Between forearm and grip on the right arm of a lifting suit sits a box that carries the load and houses the hand sensor's electronics. Datum: the upright wrist pin and the forearm's centre height.

- Wrist knuckle: 24 mm thick with its flanges, on a 10 mm pin. Its nose is 28 mm wide, 11 ahead of the pin, and must stop at 30 degrees each way.
- Load frame, on the inboard face 24 mm from the pin's centre: M4 screws 24 ahead at 10 above and 20 below, and 67 ahead at 7 above and 17 below.
- Force sensor, on the same face, 5 below: M3 screws 30 and 46 ahead, cable between them.
- Electronics: 28 × 40 × 12 mm, reached from below, where a flat lid closes the box.
- Load: 18 kg, 130 ahead and 82 inboard of the pin.

The box is structure first, so it is milled from solid 6061, with a body 48 mm wide, 53 high and 58 long.

Two ears, 7.9 mm thick, leave 24.2 mm for the knuckle. The load tips the box with 177 N × 0.13 m = 23 N m forward and 14.5 sideways. Over 32 mm between the ears that is about 850 N each, or 11 MPa on the pin's bore.

The rear face stands 16.5 mm ahead of the pin, just where the knuckle's corner arrives at 30 degrees. It is the stop.

A pocket of 35 × 49 mm, open below, takes the electronics. I leave the inboard wall 9 mm thick and the outer one 4, because the inboard wall holds the threads of frame, force sensor and lid, and a 5.5 mm cable hole. The top inboard edge is bevelled, and the top has two shallow grooves.

The part in build123d (millimetres):

```python
"""Right sensor box, drawn as the left one and mirrored at the end.

The origin lies on the wrist pin at the forearm's centre height. -z is ahead and -y is up; inboard is +x on the finished box, -x while it is drawn.
UP, BACK and FRONT only name the axes z, y and -y here.
"""

import math
from build123d import *

KNEE_BEND = 17  # the ankle joint lies beside the heel, so the shank leans when the wearer stands straight
RANGE = {"shoulder": (-50, 180), "abduction": (-10, 147), "swivel": (-30, 30), "elbow": (0, 120), "wrist": (-30, 30),
         "hip abduction": (-5, 30), "hip rotation": (-20, 20), "hip": (-20, 110), "knee": (KNEE_BEND, 120), "ankle": (-35, 20), "ankle roll": (-15, 15)}
PITCH = {2: 0.4, 2.5: 0.45, 3: 0.5, 4: 0.7, 5: 0.8, 6: 1, 8: 1.25}
LEAD_IN = 0.4
SLIP = 0.1
CORNER = 5.5
UP = (0, 0, 1)
OUT = (1, 0, 0)
IN = (-1, 0, 0)
BACK = (0, 1, 0)
FRONT = (0, -1, 0)
SMALL_BUSH = (10, 12, 9, 18, 1)
PIN, KNUCKLE, FORK = 10, 22, 20  # wrist and ankle: pin, width of the tongue, half width of the fork
FORK_GAP = KNUCKLE / 2 + SMALL_BUSH[4] + SLIP
NOSE = 11  # from a pin to the flat that ends its travel
BOX_X, BOX_TOP, BOX_BOTTOM, BOX_FRONT, WRIST_NOSE = 24, -22, 31, -75, 14
GRIP_MID = 5
FORCE_Z = -38
FORCE_HOLES = 8
FORCE_SLEEVE = (3.2, 5.5, 9)  # bore, hole and length
GRIP_SCREWS = ((12, -67), (15, -24))
BOX_LID_SCREWS = ((-19.5, -34), (-19.5, -56))
HANGING = (Align.CENTER, Align.CENTER, Align.MAX)


def back_at(y):
    """Sketch plane in x and z; it extrudes toward -y, which is up on this box."""
    return Plane.XZ.offset(-y)


def top_at(z):
    return Plane.XY.offset(z)


def polar(r, angle):
    return r * math.cos(math.radians(angle)), r * math.sin(math.radians(angle))


def at(way, *points):
    """Places whose z axis points along way."""
    return [Plane(p, x_dir=BACK if way[0] else OUT, z_dir=way).location for p in points]


def circle_of(count, pcd, z, way=UP, start=90):
    return at(way, *[(*polar(pcd / 2, start + 360 * k / count), z) for k in range(count)])


def moved(frame, places):
    return [frame * place for place in places]


def both(points):
    """Each point and its twin at minus its first coordinate."""
    return [(sign * p[0], *p[1:]) for p in points for sign in (1, -1)]


def symmetric(*half):
    return [*half, *[(-p[0], *p[1:]) for p in reversed(half)]]


def reach(half_width, angle, nose=NOSE):
    """How far from its pin the corner of a flat nose reaches at that angle."""
    return half_width * math.sin(math.radians(angle)) + nose * math.cos(math.radians(angle))


def course(corners, closed=False):
    """Straights and arcs through corners (x, y) or (x, y, radius): each run has a start, a heading, a length and a curvature."""
    points, runs = [Vector(*c[:2]) for c in corners], []
    legs = [b - a for a, b in zip(points, points[1:] + points[:closed])]
    headings = [math.atan2(leg.Y, leg.X) for leg in legs]
    turns = [(headings[k % len(legs)] - headings[k - 1] + math.pi) % math.tau - math.pi for k in range(len(points))]
    cuts = [c[2] * math.tan(abs(turn) / 2) if len(c) > 2 else 0 for c, turn in zip(corners, turns)]
    for k, leg in enumerate(legs):
        n = (k + 1) % len(points)
        if (length := leg.length - cuts[k] - cuts[n]) > 1e-6:
            runs.append((points[k] + leg.normalized() * cuts[k], headings[k], length, 0))
        if cuts[n] > 1e-6:
            runs.append((points[n] - leg.normalized() * cuts[n], headings[k], abs(turns[n]) * corners[n][2], math.copysign(1 / corners[n][2], turns[n])))
    return runs


def along(run, s, aside=0):
    """The point s along a run and so far to its left."""
    start, heading, _, bend = run
    left = lambda a: Vector(-math.sin(a), math.cos(a))
    point = start + (left(heading) - left(heading + bend * s)) / bend if bend else start + Vector(math.cos(heading), math.sin(heading)) * s
    return point + left(heading + bend * s) * aside


def edges_of(runs, aside=0):
    return [Edge.make_three_point_arc(*(along(r, r[2] * f, aside) for f in (0, 0.5, 1))) if r[3] else Edge.make_line(along(r, 0, aside), along(r, r[2], aside)) for r in runs]


def facing_up(face):
    return face if face.normal_at().Z > 0 else -face


class Outline(BaseSketchObject):
    """A polygon whose corners (x, y, radius) are rounded."""

    def __init__(self, *corners, mode=Mode.ADD):
        super().__init__(facing_up(Face(Wire(edges_of(course(corners, closed=True))))), mode=mode)


class Span(BaseSketchObject):
    """A rectangle between two pairs of coordinates."""

    def __init__(self, u0, u1, v0, v1, radius=0, mode=Mode.ADD):
        super().__init__(facing_up(Face(Wire(edges_of(course([(u0, v0, radius), (u1, v0, radius), (u1, v1, radius), (u0, v1, radius)], closed=True))))), mode=mode)


def drill(d, depth, places):
    with Locations(*places):
        Cylinder(d / 2, depth, align=HANGING, mode=Mode.SUBTRACT)


def countersink(d, across, places):
    with Locations(*places):
        Cone(d / 2, across / 2, (across - d) / 2, align=HANGING, mode=Mode.SUBTRACT)


def bore(d, depth, places):
    """A fitted hole with a lead-in."""
    drill(d, depth, places)
    countersink(d, d + 2 * LEAD_IN, places)


def tap(m, depth, places):
    """A blind thread; its core hole runs on for three pitches."""
    drill(round(m - PITCH[m], 2), depth + 3 * PITCH[m], places)
    drill(m, depth, places)


BOX_REAR = -reach(WRIST_NOSE, RANGE["wrist"][1])
BOX_ROOM = (-15, BOX_X - 4, BOX_FRONT + 4, BOX_REAR - 5)


def grip_screws(x):
    return at(IN, *[(x, GRIP_MID + y, z) for y, z in both(GRIP_SCREWS)])


FORCE_SEAT, = at(IN, (-BOX_X, GRIP_MID, FORCE_Z))


def force_screws(z):
    return circle_of(2, 2 * FORCE_HOLES, z)


def box_lid_screws(y):
    return at(BACK, *[(x, y, z) for x, z in BOX_LID_SCREWS])


def make_left_sensor_box():
    ear = 15
    with BuildPart() as box:
        with BuildSketch(top_at(BOX_FRONT)):
            Outline((-BOX_X, BOX_BOTTOM), (-BOX_X, BOX_TOP + 8, 3), (-ear - 1, BOX_TOP, 3), (BOX_X, BOX_TOP, 4), (BOX_X, BOX_BOTTOM))
        extrude(amount=BOX_REAR - BOX_FRONT)
        for y in (FORK, -FORK_GAP):
            with BuildSketch(back_at(y)):
                Outline(*symmetric((ear, BOX_REAR), (ear, ear, ear)))
            extrude(amount=FORK - FORK_GAP)
        bore(PIN, 2 * FORK, at(FRONT, (0, -FORK, 0)))
        with BuildSketch(back_at(BOX_BOTTOM)):
            Span(*BOX_ROOM, CORNER)
        extrude(amount=BOX_BOTTOM - BOX_TOP - 5, mode=Mode.SUBTRACT)
        with BuildSketch(back_at(BOX_TOP + 1.5)):  # two grooves in the top
            with Locations((5, -42), (5, -58)):
                SlotOverall(20, 5)
        extrude(amount=1.5, mode=Mode.SUBTRACT)
        tap(4, 6, grip_screws(-BOX_X))
        drill(3, 9, moved(FORCE_SEAT, force_screws(0)))
        drill(*FORCE_SLEEVE[1:], [FORCE_SEAT])  # the force sensor's cable
        tap(3, 6, box_lid_screws(BOX_BOTTOM))
    return box.part


part = make_left_sensor_box()

with BuildPart() as twin:
    add(part)
    mirror(about=Plane.YZ, mode=Mode.REPLACE)

result = twin.part
```
